At the end of an exoskeleton's travel, a 10 mm steel rod rises against this part and must stop there. Heights are from the ankle axis: the rod's top stops at 81 mm, and the part hangs on the upright side face of a yoke, by two M2.5 screws 7 mm apart at 146 mm. The yoke's flat underside is at 141 mm. If the drive fails to switch off, the rod pushes up with about 650 N. The part also guides a sleeve that carries a limit switch. The sleeve's 2 mm cross pin rests at 88.5 mm and must be free to rise 8 mm, against a coil spring 3.4 mm in diameter and 20 mm long as fitted, which sits above the pin within the part. Forty a year.

Two M2.5 screws should not take a 650 N blow in shear. So a ledge 14 mm wide, 4 mm high and 2.5 mm deep on the back reaches under the yoke at 141 mm and bears directly: 650 / 35 mm² = 19 MPa. The screws hold the part against the face. Bar and ledge are 3 mm out of line, which pries on them with 650 × 3 / 5 = 390 N, or about 200 N each.

The bar is 14 mm wide and runs from 151 down to 81 mm, so its lower end is the stop. It is 3.5 mm thick, just more than the spring, which can lie inside it without rubbing on the sleeve.

The spring and pin share one window, 5 mm wide and 22 mm long. Its lower end at 87.5 mm is where the pin comes to rest, and its upper end holds the spring. Beside the window 9 × 3.5 mm remains, about 21 MPa in direct compression.

I mill it from 7075-T6 in two set-ups. Window and lower end are cut together, because the distance between them sets where the switch opens.

CAD program (build123d, mm):

```python
"""Switch bar, drawn lying flat: y is the height above the ankle axis, and z points away from the yoke's side face, which is at z = 0."""

import math
from build123d import *

foot_pitch = 3  # degrees; the arms that carry the rod rise toward the heel by this much when the shoe stands flat
neutral_lean = foot_pitch  # forward lean of the shank in quiet standing, square to those arms
plantarflexion = 45
clear = {2: 2.2, 2.5: 2.9, 3: 3.4, 4: 4.5, 5: 5.3}  # ISO 273 medium, but fine for M2 and M5
rod_at = (150, -42.5)
rod_d = 10
yoke_z = (141, 160)
bar_w = 14
bar_t = 3.5
bar_top = 151
ledge_w, ledge_h = 2.5, 4
bar_screws = [(x, 146) for x in (-3.5, 3.5)]
stop_turn = math.radians(plantarflexion + foot_pitch - neutral_lean)
bar_bottom = round(rod_at[0] * math.sin(stop_turn) + rod_at[1] * math.cos(stop_turn) + rod_d / 2, 2)
switch_z = bar_bottom + 1.5  # the rod opens the switch 7.6 (3.2 deg) before it meets the bar, and then carries it along on its sleeve
slide_pin_z = switch_z + 6
slide_pin_d = 2
spring_l = 20
window_w, window_r = 5, 1
window_z = (slide_pin_z - slide_pin_d / 2, slide_pin_z + slide_pin_d / 2 + spring_l)
HANG = (Align.CENTER, Align.CENTER, Align.MAX)


def stop_bar_outline():
    with BuildSketch() as sketch:
        with Locations((0, (bar_top + bar_bottom) / 2)):
            RectangleRounded(bar_w, bar_top - bar_bottom, 1)
    return sketch.sketch


def window_outline():
    with BuildSketch() as sketch:
        with Locations((0, sum(window_z) / 2)):
            RectangleRounded(window_w, window_z[1] - window_z[0], window_r)
    return sketch.sketch


def bar_blank():
    with BuildPart() as bar:
        extrude(stop_bar_outline(), amount=bar_t)
        with Locations((0, yoke_z[0] - ledge_h / 2, 0)):  # bears under the yoke, and takes the rod's blow off the screws
            Box(bar_w, ledge_h, ledge_w, align=HANG)
        with Locations(*bar_screws):
            Hole(clear[2.5] / 2)
    return bar.part


with BuildPart() as bar:
    add(bar_blank())
    extrude(window_outline(), amount=bar_t, mode=Mode.SUBTRACT)

result = bar.part
```
